At each end of a drone's two battery-tray rails, a bracket joins the rail to a cross brace and offers screw points for a spray tank; 1,600 a year. Put the origin on the rail's axis where it meets the brace's inner face, y outward. The rail is a 12 mm tube from −y, to be bonded in. The brace is flat bar, 16 mm high, its face leaning 22° inward at the top, with M4 screws square to it at x ±20. Sliders on the rail reach 10 mm below its axis and may run up to y −12. The tank's flat frame passes beneath them and takes M4 screws from below. At 2 g each bracket carries 78 N from the tank and 26 N from the rail, in spray and dirt.

The slanted back, upright rail face and level foot all run the same way, so one extruded profile gives every angle. Each bracket is a 52 mm length of 6063-T6, sawn, drilled in a jig and anodised. Milling the 22° face on 1,600 pieces would cost a set-up each.

The back lies flat on the brace over its 16 mm height. The rail face is at y −12, where the sliders may end, and holds a 12.1 mm socket 7 mm deep, with 0.1 mm for the bond.

The foot reaches 14 mm below the rail's axis. That is 4 mm lower than the sliders, so the tank's frame can pass under them. Two M4 threads, 9 mm deep, enter the foot at x ±12.

There they clear both the rail's socket and the brace screws at x ±20 by about 4 mm of metal, which is what sets their spacing. The load is small for four M4 threads.

The part in build123d (millimetres):

```python
"""Rail bracket."""

import math
from build123d import *

PITCH = {3: 0.5, 4: 0.7, 5: 0.8}
RAKE = 22
BRACE_H = 16
GEAR_OUT = Vector(0, math.cos(math.radians(RAKE)), math.sin(math.radians(RAKE)))  # outward, square to the brace's face
RAIL_D = 12
BRACKET_L = 52
BRACKET_PITCH = 40
BRACKET_DEEP = 12
RAIL_IN = 7
RAIL_SEAT = RAIL_D + 0.1
MOUNTS, MOUNT_THREAD, MOUNT_DROP, MOUNT_W = [(-12, -7), (12, -7)], 9, 14, 11  # M4 threads for the tank, in a foot under each rail bracket that stands 4 below all that slides


def bore(d, at, along, depth, point=False):
    """What a drill takes away, from a place along a direction."""
    section = [(0, 0), (d / 2, 0), (d / 2, depth), (0, depth + 0.3 * d * point)]
    return Plane(Vector(*at), z_dir=Vector(*along)) * Solid.revolve(Face(Wire.make_polygon([(r, 0, z) for r, z in section])), 360, Axis.Z)


def tapped(m, at, along, depth):
    """A blind thread, with the tap drill running three pitches further."""
    return [bore(m, at, along, depth), bore(m - PITCH[m], at, along, depth + 3 * PITCH[m], point=True)]


def bracket_section():
    """As extruded: the slanted back lies on the brace, the upright face takes the rail, and the foot the tank."""
    lean = BRACE_H / 2 * math.tan(math.radians(RAKE))
    with BuildSketch(Plane.YZ) as section:
        Polygon((-BRACKET_DEEP, -MOUNT_DROP), (MOUNT_W - BRACKET_DEEP, -MOUNT_DROP), (lean, -BRACE_H / 2), (-lean, BRACE_H / 2), (-BRACKET_DEEP, BRACE_H / 2), align=None)
        fillet(section.vertices(), 1)
    return section.sketch


with BuildPart() as bracket:
    extrude(bracket_section(), BRACKET_L / 2, both=True)
    add(bore(RAIL_SEAT, (0, -BRACKET_DEEP, 0), (0, 1, 0), RAIL_IN, point=True), mode=Mode.SUBTRACT)
    add([bore(4, Vector(s * BRACKET_PITCH / 2, 0, 0) + GEAR_OUT, -GEAR_OUT, 18) for s in (1, -1)], mode=Mode.SUBTRACT)
    for at in MOUNTS:
        add(tapped(4, (*at, -MOUNT_DROP), (0, 0, 1), MOUNT_THREAD), mode=Mode.SUBTRACT)

result = bracket.part
```
